The top end of a laundry rack's frame bar needs a cover that also guides a latch and holds a rail's end.

Datum: a 5 mm steel pin across the bar. The bar is a 12 × 20 mm tube (12.1 × 20.1 mm painted) and ends 22 mm above the pin. On the inboard side, in line with the pin, a 12 mm rail butts up with its steel end 8 mm from the bar's mid-plane. On the outboard side the pin's 8 mm head bears 8.05 mm from that plane.

With the rack locked, the bar leans 44° from level. A latch tongue, 4.5 mm thick with a 2 mm tip, drops straight down through the bar's upper 12 mm edge, which is slotted. It crosses that edge from 14 mm below the pin to 20 mm above, and may arrive 3 mm off to either side. The latch's body leaves 12.6 mm above the bar's centre line.

The latch's pull goes from pin to bar, not through the cover. Damp room; 100,000 a year.

With the latch load kept in steel, this is a cover and a guide, so PP with walls of about 1.5 mm is enough. It is injection moulded with two slides.

The pocket is 13.1 × 21.1 mm at its mouth, 28 mm below the pin, and narrows with the draft until it just clears the painted bar at the top. That lets it push on easily and still sit without rattling. A 5.2 mm cross hole takes the pin, which holds the cover in place.

The latch slot is 7 mm wide at the bar and flares to about 8.4 mm at the arched surface, so a 2 mm tip that arrives 3 mm off centre is led in. It runs from 17 mm below the pin to 22 mm above. The upper face lies 12.05 mm from the bar's centre line, clear of the latch.

A cup on the inboard face, 7 mm deep with a 12.35 mm bore, covers the rail's end.

The part in CadQuery (millimetres):

```python
"""Left head."""

from math import radians, tan
import cadquery as cq

TUBE_W, TUBE_T, TUBE_R = 20, 12, 4
OVERHANG = 22  # from an end hole to the end of the tube
ANGLE = 44  # of the bar from level when the rack is locked
HOLE = 5.2
END_PLAY = 0.3  # at a sawn end whose fitting is located by a rivet or screw
OUTER_D = 12
DRAFT, EDGE = 0.5, 0.8
SLIP = 0.35
LEAD = 0.4
FLOOR = 2
HEAD_WALL = 1.5
SOCKET_L, SOCKET_WALL = 9, 1.8
HEAD_BELOW, HEAD_R, HEAD_ARCH = 28, 3, 7
HEAD_PLAY = 0.55
HEAD_SLOT = 7
SLOT_BELOW = 17
FUNNEL_W, FUNNEL_H = 3, 4  # at its narrow end, inside the head
TAPER = tan(radians(DRAFT))
HEAD_SKIN = HEAD_PLAY + HEAD_WALL
CHEEK, HEAD_TOP = TUBE_T / 2 + HEAD_SKIN, OVERHANG + END_PLAY + HEAD_WALL  # of a head, from the catch pin's middle


def section(inset=0):
    """The outline of the frame tube, set in all round."""
    return cq.Sketch().rect(TUBE_T - 2 * inset, TUBE_W - 2 * inset).vertices().fillet(TUBE_R - inset)


def rail_cup(rail_d):
    """A cup on the cheek, with a bore that a coated rail slips into, with a lead-in."""
    outer = rail_d / 2 + SOCKET_WALL
    bottom = (rail_d + SLIP) / 2
    guide = bottom + (SOCKET_L - FLOOR - LEAD) * TAPER
    return (
        cq.Workplane("XZ", origin=(TUBE_T / 2, 0, 0))
        .polyline([
            (0, 0),
            (0, outer),
            (SOCKET_L, outer - SOCKET_L * TAPER),
            (SOCKET_L, guide + LEAD),
            (SOCKET_L - LEAD, guide),
            (FLOOR, bottom),
            (FLOOR, 0),
        ])
        .close()
        .revolve(360, (0, 0, 0), (1, 0, 0))
    )


def head_core():
    return (
        cq.Workplane("XY", origin=(0, 0, -HEAD_BELOW))
        .placeSketch(section(-HEAD_PLAY))
        .extrude(HEAD_BELOW + OVERHANG + END_PLAY, taper=DRAFT)
    )


def head_slot():
    """A slot in the head's upper edge, with a funnel whose top end stands upright on the locked rack."""
    floor = TUBE_W / 2 - HEAD_WALL
    slot = (
        cq.Workplane("XZ", origin=(0, floor, (OVERHANG - SLOT_BELOW) / 2))
        .rect(HEAD_SLOT, OVERHANG + SLOT_BELOW)
        .extrude(-FUNNEL_H)
    )
    length = HEAD_TOP - EDGE + SLOT_BELOW - 2 * HEAD_WALL
    spread = 2 * FUNNEL_H * tan(radians(ANGLE))
    funnel = (
        cq.Workplane("XZ", origin=(0, floor, (HEAD_TOP - EDGE - SLOT_BELOW) / 2))
        .rect(FUNNEL_W, length)
        .workplane(offset=-FUNNEL_H)
        .rect(FUNNEL_W + spread, length + spread)
        .loft(ruled=True)
    )
    return slot.union(funnel)


rail_d = OUTER_D

half = (
    cq.Workplane("YZ", origin=(0, 0, (HEAD_TOP - HEAD_BELOW) / 2))
    .rect(TUBE_W + 2 * HEAD_SKIN, HEAD_TOP + HEAD_BELOW)
    .extrude(CHEEK, taper=DRAFT)
    .faces(">X").edges(">Y").fillet(HEAD_ARCH)
    .faces(">X").edges("<Y").fillet(HEAD_R)
    .faces(">Z").edges("not <X").fillet(EDGE)
)
cover = half.union(half.mirror("YZ"))
cover = cover.union(rail_cup(rail_d)).cut(head_core()).cut(head_slot())
pin_hole = cq.Workplane("YZ", origin=(-TUBE_T, 0, 0)).circle(HOLE / 2).extrude(2 * TUBE_T)

result = cover.cut(pin_hole)
```
